- Keeps oil that creeps out of a motor's rear bushing from reaching its commutator, and passes rearward thrust.
- Datum: rear face of the commutator's hub, z rearward.
- Commutator: hub radius 5.5; its live copper bars end at z −1.0. Brush dust settles here, so creepage from bars to shaft must be 4 mm.
- Shaft: smooth journal, 3.175 mm.
- Thrust washer: 6.8 mm across, its front face at z 2.1.
- End cap: a round room, 9.2 mm at its narrowest, surrounds the shaft from z 0.8 to 2.65; oil may collect there. The rotor floats 0.15 mm each way.
- Thrust in a drop: 78 N. Speed: 15,600 rpm.
- One per motor, 500,000 a year.

Oil on a spinning shaft moves outward at any step, so a flange can throw it off. This one is 8.4 mm across and 0.8 mm thick. It starts at z 1.0, so even with 0.15 mm of float it stays inside the cap's room, with 0.4 mm of clearance round it.

Brass would throw oil equally well, but it would carry the shaft's potential out to radius 3.2 and cut the dusty path to 1.0 + 2.3 = 3.3 mm. Moulded in glass-filled nylon, the path runs on to the shaft: 1.0 + 3.9 = 4.9 mm.

The 3.145 mm bore is 0.03 mm tight on the smooth journal, which closes the way underneath. The 6.4 mm hub is 2.1 mm long and fills the space between commutator and washer, so thrust passes straight through.

CAD program (FreeCAD, mm):

```python
"""Oil stopper. Of resin, which leaves 4.9 of creepage from the bars to the shaft. It seats on the commutator, and its flange throws oil off into the cap."""

import FreeCAD as App
import Part
from FreeCAD import Vector

SHAFT_D = 3.175
STOPPER_D, STOPPER_L, STOPPER_FLANGE_Z, STOPPER_FLANGE_T = 8.4, 2.1, 1, 0.8
STOPPER_BORE = SHAFT_D - 0.03  # oil-tight on the plain journal
SPACER_D, RING_CHAMFER = 6.4, 0.2


def turned(points):
    """A solid of revolution about z from (radius, z) corners."""
    corners = [Vector(r, 0, z) for r, z in points]
    profile = Part.Face(Part.makePolygon(corners + corners[:1]))
    return profile.revolve(Vector(0, 0, 0), Vector(0, 0, 1), 360)


bore, hub, c = STOPPER_BORE / 2, SPACER_D / 2, RING_CHAMFER
flange_top = STOPPER_FLANGE_Z + STOPPER_FLANGE_T
stopper = turned([
    (bore, c),
    (bore + c, 0),
    (hub, 0),
    (hub, STOPPER_FLANGE_Z),
    (STOPPER_D / 2, STOPPER_FLANGE_Z),
    (STOPPER_D / 2, flange_top),
    (hub, flange_top),
    (hub, STOPPER_L),
    (bore, STOPPER_L),
])

result = stopper
Part.show(result)
```
